Middle shaft of a two-stage gear, which rolls a robot's forearm both ways.

- Datum: the shaft's front end; distances run to the rear.
- Bearings: two 6201 (12 × 32 × 10), from 0 to 10 mm and from 55 to 65 mm. The front one locates.
- Input: a wheel of 110 teeth, module 0.7, 20°, toothed from 42 to 52 mm, with a 14 mm bore, 11 mm long, from 41 to 52 mm, with a 5 mm keyway.
- Output: to a wheel of 94 teeth, module 1.25, 20°, profile shift −0.4, with teeth from 20 to 40 mm, at 66.875 mm centre distance. The ratio is 13:94.
- Torque: 22 N m peak, reversing; up to 420 rpm.
- Little play is wanted, but teeth can't be ground after hardening.
- Grease, 5 to 45 °C. 2,000 a year.

Thirteen teeth of module 1.25 have a root circle of 14.1 mm. A separate pinion would have no metal left round a bore and key, so the teeth are cut on the shaft itself. A shift of +0.4 matches the wheel and avoids undercut.

The tooth load is 22/0.0081/cos 20° = 2.9 kN. It sits 25 mm from one bearing's middle and 30 mm from the other's: 2,900 × 25 × 30/55 = 39,500 N mm. The input wheel's tooth load, 22/0.0385/cos 20° = 0.6 kN, sits 13 mm from the rear bearing's middle and adds at most 600 × 13 × 25/55 = 3,500 N mm. Together that is up to 155 MPa at the root. Case-hardened 16MnCr5 takes this, and the flank pressure too.

The shaft is 14 mm on both sides of the teeth, just under the root circle, so the hob runs out freely. The teeth run from 19 to 41 mm, and their rear end is the shoulder for the input wheel. That seat is 0.015 mm oversize for a press fit, with a keyseat for a 5 × 12 mm key. The seat and the 12 mm journals are ground after hardening. Each tooth is thinned by only 0.04 mm.

A 6201 asks for a shoulder of 16.2 mm. The shaft's 14 mm is 2.2 mm short of that, so the rounded corner of the inner ring can miss it. The front bearing locates the shaft and needs the full shoulder, but a collar on the shaft would stop it from going in. It comes from the rear, past the 94-tooth wheel, whose tip radius is 1.25 × (94 + 2 − 0.8)/2 = 59.5 mm. That leaves 66.875 − 59.5 = 7.4 mm from the shaft's axis: the shaft's 7 mm passes, and a collar's 8.1 mm would strike the teeth.

So the shoulder is a loose steel ring between the front bearing and the teeth, with a 14.1 mm bore, 17 mm outside and 9 mm long, and 0.5 mm chamfers in the bore. It is asked of the gear unit's designer as a piece of its own. It is stuck to the front bearing with grease, in line with the bore, before the shaft goes in, and ends 1 mm short of the wheel's teeth. Behind the shaft's own teeth the shoulder stays at 14 mm, as the input wheel goes on over it. The rear bearing carries no thrust and is pressed on flush with the shaft's end.

The part in CadQuery (millimetres):

```python
"""J4 countershaft; J4 is the joint that rolls the forearm. z points to the rear, and the shaft's front end lies at z = -170."""

import math
import cadquery as cq

LEAD_IN = 0.5
SMALL_LEAD_IN = 0.2  # on the low shoulders
WRIST_BACKLASH = 0.04  # off each tooth; the flanks are hobbed and hardened, as the shop has no gear grinder
KEY_DEPTH = 3  # DIN 6885: depth in shaft
RING_PRESS = 0.01
PRESS = 0.015

# BEARING 6201: static rating 3.1 kN; at most 1.8 kN at J4's peak torque
BEARING_BORE, BEARING_WIDTH = 12, 10
JOURNAL = BEARING_BORE + RING_PRESS  # k5

# J4's counter pinion
MODULE, TEETH, SHIFT = 1.25, 13, 0.4
TIP = MODULE * (TEETH + 2 + 2 * SHIFT)
J4_TEETH = (-150, -130)
COUNTER_SEATS = (-170, -115)
COUNTER_SHAFT = 14
COUNTER_FACE = (J4_TEETH[0] - 1, J4_TEETH[1] + 1)
KEY_Z, KEY_WIDTH, KEY_LENGTH = -122.5, 5, 12


def polar(radius, angle):
    return radius * math.cos(math.radians(angle)), radius * math.sin(math.radians(angle))


def spur(plane):
    """The outline of an involute spur gear of 20 degrees, with a tooth on +x."""
    pressure = math.radians(20)
    base, tip = MODULE * TEETH / 2 * math.cos(pressure), TIP / 2
    root = tip - 2.25 * MODULE
    middle = (base + tip) / 2
    at_pitch = (math.pi / 2 + 2 * SHIFT * math.tan(pressure) - WRIST_BACKLASH / MODULE) / TEETH

    def flank(radius, tooth, way):
        roll = math.acos(base / max(radius, base))
        return polar(radius, 360 * tooth / TEETH + way * math.degrees(at_pitch + math.tan(pressure) - pressure - math.tan(roll) + roll))

    shape = plane.moveTo(*flank(root, 0, -1))
    for k in range(TEETH):
        shape = (
            shape.lineTo(*flank(base, k, -1))
            .threePointArc(flank(middle, k, -1), flank(tip, k, -1))
            .threePointArc(flank(tip, k, 0), flank(tip, k, 1))
            .threePointArc(flank(middle, k, 1), flank(base, k, 1))
            .lineTo(*flank(root, k, 1))
            .threePointArc(flank(root, k + 0.5, 0), flank(root, k + 1, -1))
        )
    return shape.close()


# In front of the teeth the shaft has to pass J4's wheel as it goes in, so the front bearing's shoulder is a loose ring, 17 mm outside
front, rear = COUNTER_SEATS[0], COUNTER_SEATS[1] + BEARING_WIDTH
shoulder = front + BEARING_WIDTH
z0, z1 = COUNTER_FACE
journal, neck, tip, seat = JOURNAL / 2, COUNTER_SHAFT / 2, TIP / 2, (COUNTER_SHAFT + PRESS) / 2
profile = [
    (0, front),
    (journal - LEAD_IN, front),
    (journal, front + LEAD_IN),
    (journal, shoulder),
    (neck - SMALL_LEAD_IN, shoulder),
    (neck, shoulder + SMALL_LEAD_IN),
    (neck, z0),
    (tip - LEAD_IN, z0),
    (tip, z0 + LEAD_IN),
    (tip, z1 - LEAD_IN),
    (tip - LEAD_IN, z1),
    (seat, z1),
    (seat, COUNTER_SEATS[1] - SMALL_LEAD_IN),
    (seat - SMALL_LEAD_IN, COUNTER_SEATS[1]),
    (journal, COUNTER_SEATS[1]),
    (journal, rear - LEAD_IN),
    (journal - LEAD_IN, rear),
    (0, rear),
]
shaft = cq.Workplane("XZ").polyline(profile).close().revolve(360, (0, 0, 0), (0, 1, 0))

# Keyseat
key = (
    cq.Workplane("YZ", origin=(COUNTER_SHAFT / 2 - KEY_DEPTH, 0, KEY_Z))
    .slot2D(KEY_LENGTH, KEY_WIDTH, 90)
    .extrude(20)
)
shaft = shaft.cut(key)

# Tooth gaps, cut into the turned blank
face = cq.Workplane("XY", origin=(0, 0, z0))
gaps = face.circle(TIP / 2 + 1).extrude(z1 - z0).cut(
    spur(cq.Workplane("XY", origin=(0, 0, z0))).extrude(z1 - z0)
)
result = shaft.cut(gaps)
```
